Eight poles of a servo motor's rotor sit on a core, 45 mm long, built from this sheet; 900,000 are needed a year. The core is pressed on a shaft knurl 22.1 across and passes 9.5 Nm at up to 7,000 rpm, and it is made in two halves that pins must clock to the shaft, the rear one turned by 7.5 degrees. Each pole is a loaf-shaped magnet 14 wide and 3.4 thick at its middle, glued on with its crown on a 43.2 circle, and the rotor's inertia should be low.

Crown radius less magnet thickness, 21.6 - 3.4, puts eight flats at 18.2 from the axis. Low ribs between the flats, 0.8 high with 0.05 of play on each side of a magnet, place it while the glue sets. They stay well below the magnet's crown, so they short little flux between poles.

The sheet is 0.5 mm electrical steel, stamped, 45 to each half. Bonding varnish on the strip joins them when baked. The bore is 22 ±0.03, so the knurl always bites.

Eight 4 mm holes on a 29 circle lighten the core. Each lies behind the middle of a magnet, where the flux parts to both sides and the steel is least needed. They leave 1.5 to the bore and 1.7 to the flat. Two of them locate the sheet in the die, and pins through them clock each half on the shaft.

CAD program (CadQuery, mm):

```python
"""Rotor lamination. Eight flats, with a low rib between them that places the magnets"""

import math
import cadquery as cq

SHEET = 0.5
POLES = 8
CORE_FLAT = 18.2
CORE_RIB_R = 20.3
CORE_BORE = 22
CORE_HOLES = (POLES, 29, 4)  # count, circle, diameter; they lower the inertia
MAGNET_W = 14


def polar(radius, angle):
    return radius * math.cos(math.radians(angle)), radius * math.sin(math.radians(angle))


def turned_by(point, angle):
    c, s = polar(1, angle)
    return point[0] * c - point[1] * s, point[0] * s + point[1] * c


CORE_CORNERS = [turned_by(p, 360 / POLES * k) for k in range(POLES) for half in [MAGNET_W / 2 + 0.05] for reach in [math.sqrt(CORE_RIB_R**2 - half**2)]
                for p in ((reach, -half), (CORE_FLAT, -half), (CORE_FLAT, half), (reach, half))]

result = (
    cq.Workplane("XY")
    .polyline(CORE_CORNERS).close()
    .moveTo(0, 0).circle(CORE_BORE / 2)
    .polarArray(CORE_HOLES[1] / 2, 0, 360, CORE_HOLES[0]).circle(CORE_HOLES[2] / 2)
    .extrude(SHEET)
)
```
